Background: on a toy deer, each antler is an arm that a child turns by hand and that stays where it is left. In other builds the same arm serves as a crank.

The datum is the turning axis, at the arm's inner face.
- An axle 6 across comes in from the inner side and ends 9.2 from that face. Its end is split into sprung prongs, which bulge to 6.3 across over the last 2.8 mm when free, and grip there with some 7 N. The arm must turn on it.
- 40 mm from the axis, parallel to it, a second axle must plug in from either side and be held against turning. Its section is a cross 6 across with arms 2.8 wide, whose four inner corners are filled to a radius of 0.5.
- Halfway between the two, a third axle may pass through and turn.
- The arm is at most 20 wide, to suit the block grid.
- Only its own weight and a child's hand load it.
- 100,000 pieces a year, for indoor use.

Friction has to hold the arm up. The prongs' 7 N at a radius of 3 mm give 0.021 N m, while even 10 g at 25 mm would ask only 0.0025 N m. So a plain round eye of 6.05 is enough. Where the prongs press, its last 2.8 mm have no draft, or they would slide toward the wide end.

The arm is ABS, moulded in a two-plate mould: 10 thick and 59.8 long, with a boss that brings its far end to 20. A solid arm would sink and cool slowly. Both faces are therefore pocketed, which leaves walls of 1.4 and a web of 1.2 in the middle, with ribs that tie the eyes to the rim.

In the boss, two thin walls form a cross socket that is open at both ends. Its slots are 3.1 wide at the mouth, and the draft leaves 2.86 in the middle, so that the axle's arms of 2.8 stay free; from a mouth of 3.0 they would be 0.04 too tight there. Two of the prongs press on the socket's round ends, by up to 0.15 in the middle. The four inner edges are rounded to 0.6 at the mouth, which the draft widens to 0.72 in the middle. Sharp edges would cut into the axle's filled corners by 0.17 there: the split end would go in, but the solid shank behind it would jam. Rounded, they clear these corners by 0.13. The middle eye is 6.2, free for a turning axle.

The part in build123d (millimetres):

```python
"""Antler."""

import math
from functools import cache
from build123d import *

PITCH = 20  # stud to stud, and the height of a brick
HALF = PITCH / 2
PLAY = 0.2  # a brick is so much smaller than its place on the grid
CORNER = HALF - PLAY / 2
DRAFT = 0.7
SLOPE = math.tan(math.radians(DRAFT))
LEAD_IN = 0.3
RIB = 1.2
AXLE_D = 6
AXLE_ARM = 2.8
AXLE_PLAY = 0.05  # the shank is free in cross bores and in the antler's eye; only the prongs grip, with some 7 N
CROSS_D = AXLE_D + AXLE_PLAY
CROSS_FILLET = 0.5
CRANK_R = 2 * PITCH
CRANK_WALL = 1.4
CRANK_WEB = 1.2
CRANK_NIB = 5.5  # the long pocket's corners end so far from the rings' centres
BOSS_INSET = 0.16
EYE_D = 9
EYE_BACK = 1
EYE_LAND = 2.8  # where the prongs press, the eye has no draft
CRANK_RIB_BACK = 2.7
SOCKET_BACK = 0.4
SOCKET_EASE = 0.3  # a drafted cross socket is so much wider than an axle at its mouth
SOCKET_FILLET = 0.6  # its inner edges clear the axle's filled corners
SOCKET_RIB_BACK = 1.9
BOTTOM = (Align.CENTER, Align.CENTER, Align.MIN)


@cache
def outline(nx, ny, inset=0.0):
    """Plan of a block of nx by ny studs."""
    long, wide = nx * PITCH - PLAY - 2 * inset, ny * PITCH - PLAY - 2 * inset
    with BuildSketch() as plan:
        if nx == ny == 1:
            Circle(wide / 2)
        elif min(nx, ny) == 1:
            SlotOverall(max(long, wide), min(long, wide), rotation=90 * (ny > nx))
        else:
            RectangleRounded(long, wide, CORNER - inset)
    return plan.sketch


def block(nx, ny, height, inset=0.0, edge=0.0, z=0.0):
    """The drafted body of a block, or with an inset the room inside it."""
    with BuildPart() as body:
        extrude(Plane.XY.offset(z) * outline(nx, ny, inset), height, taper=DRAFT)
        if edge:
            fillet(body.edges().group_by(Axis.Z)[-1], edge)
    return body.part


@cache
def cross(d=CROSS_D, arm=AXLE_ARM + AXLE_PLAY):
    """Section of a cross bore or of an axle."""
    with BuildSketch() as section:
        Rectangle(2 * d, arm)
        Rectangle(arm, 2 * d)
        fillet(section.vertices().sort_by_distance((0, 0, 0))[:4], CROSS_FILLET)
        Circle(d / 2, mode=Mode.INTERSECT)
    return section.sketch


def drafted(plan, height):
    """A plan drawn up from z = 0 with the mould's draft."""
    with BuildPart() as body:
        extrude(plan, height, taper=DRAFT)
    return body.part


def blade(long, height, thick=RIB):
    """A drafted rib along x that stands on z = 0; thick is its size at the tip."""
    with BuildPart() as rib:
        with BuildSketch():
            Rectangle(long, thick + 2 * height * SLOPE)
        extrude(amount=height, taper=DRAFT)
    return rib.part


def post(d, height):
    """A drafted round boss or hole that is d across at z = 0."""
    with BuildPart() as boss:
        Cone(d / 2, d / 2 - height * SLOPE, height, align=BOTTOM)
    return boss.part


def hanging(z):
    """A place at height z from which a feature grows downward."""
    return Location((0, 0, z), (180, 0, 0))


def crank_socket_walls():
    """Plan of the two sprung walls in a crank's boss."""
    with BuildSketch() as plan:
        Rectangle(AXLE_ARM + 2 * RIB + LEAD_IN, 2 * CROSS_D)
        Circle(CROSS_D / 2 + RIB + PLAY, mode=Mode.INTERSECT)
        Rectangle(2 * CORNER - 1.6 * CRANK_WALL, AXLE_ARM + 2 * RIB + LEAD_IN)
        Circle(CORNER - CRANK_WALL / 2, mode=Mode.INTERSECT)
    return plan.sketch


def crank_socket_slot():
    """Plan of the slot between those walls, with the cross bore in its middle."""
    with BuildSketch() as plan:
        Rectangle(AXLE_ARM + SOCKET_EASE, 2 * CROSS_D)
        Circle(CROSS_D / 2 + PLAY / 2, mode=Mode.INTERSECT)
        Rectangle(PITCH, AXLE_ARM + SOCKET_EASE)
        fillet(plan.vertices().sort_by_distance((0, 0, 0))[:4], SOCKET_FILLET)
        Circle(CORNER - CRANK_WALL - PLAY, mode=Mode.INTERSECT)
    return plan.sketch


def crank_pockets():
    """Plan of the arm's two pockets: inside the ring at its root, and between that ring and the boss."""
    with BuildSketch() as plan:
        with Locations((CRANK_R / 2, 0)):
            Rectangle(CRANK_R - 2 * CRANK_NIB, 2 * (CORNER - CRANK_WALL))
        with Locations((0, 0), (CRANK_R, 0)):
            Circle(CORNER + PLAY / 4, mode=Mode.SUBTRACT)
        Circle(CORNER - CRANK_WALL)
    return plan.sketch


keyed = False

arm_deep, boss_deep = (HALF - CRANK_WEB) / 2, (PITCH - CRANK_WEB) / 2
with BuildPart() as part:
    with Locations((CRANK_R / 2, 0)):
        add(block(3, 1, HALF))
    with Locations((CRANK_R, 0)):
        add(block(1, 1, HALF, BOSS_INSET, z=HALF))
    for face in (Location(), hanging(HALF)):
        with Locations(face):
            add(drafted(crank_pockets(), arm_deep), mode=Mode.SUBTRACT)
        with Locations(face * hanging(arm_deep)):
            with Locations((0, 0), (PITCH, 0)):
                add(post(EYE_D + 2 * (arm_deep - EYE_BACK) * SLOPE, arm_deep - EYE_BACK))
                add(blade(2 * CORNER - CRANK_WALL, arm_deep - CRANK_RIB_BACK), rotation=(0, 0, 90))
            with Locations((HALF + CRANK_WALL / 2, 0)):
                add(blade(CRANK_R, arm_deep - CRANK_RIB_BACK))
    for face, wall in ((Pos(CRANK_R, 0), CRANK_WALL), (Pos(CRANK_R, 0) * hanging(PITCH), CRANK_WALL + BOSS_INSET)):
        with Locations(face):
            add(post(2 * (CORNER - wall), boss_deep), mode=Mode.SUBTRACT)
        with Locations(face * hanging(boss_deep)):
            add(drafted(crank_socket_walls(), boss_deep - SOCKET_BACK))
            add(blade(2 * CORNER - CRANK_WALL, boss_deep - SOCKET_RIB_BACK), rotation=(0, 0, 90))
        with Locations(face):
            add(drafted(crank_socket_slot(), PITCH / 2), mode=Mode.SUBTRACT)
    with Locations(Pos(PITCH, 0), Pos(PITCH, 0) * hanging(HALF)):
        add(post(AXLE_D + PLAY, HALF / 2), mode=Mode.SUBTRACT)
    with BuildSketch(Plane.XY.offset(HALF - EYE_BACK - EYE_LAND)) as eye:
        if keyed:
            add(cross())
        else:
            Circle(CROSS_D / 2)
    extrude(amount=HALF, mode=Mode.SUBTRACT)
    extrude(eye.sketch, -HALF, taper=-DRAFT, mode=Mode.SUBTRACT)
    with Locations((0, 0, EYE_BACK)):
        Cone(CROSS_D / 2 + LEAD_IN, CROSS_D / 2 - LEAD_IN, 2 * LEAD_IN, align=BOTTOM, mode=Mode.SUBTRACT)

result = part.part
```
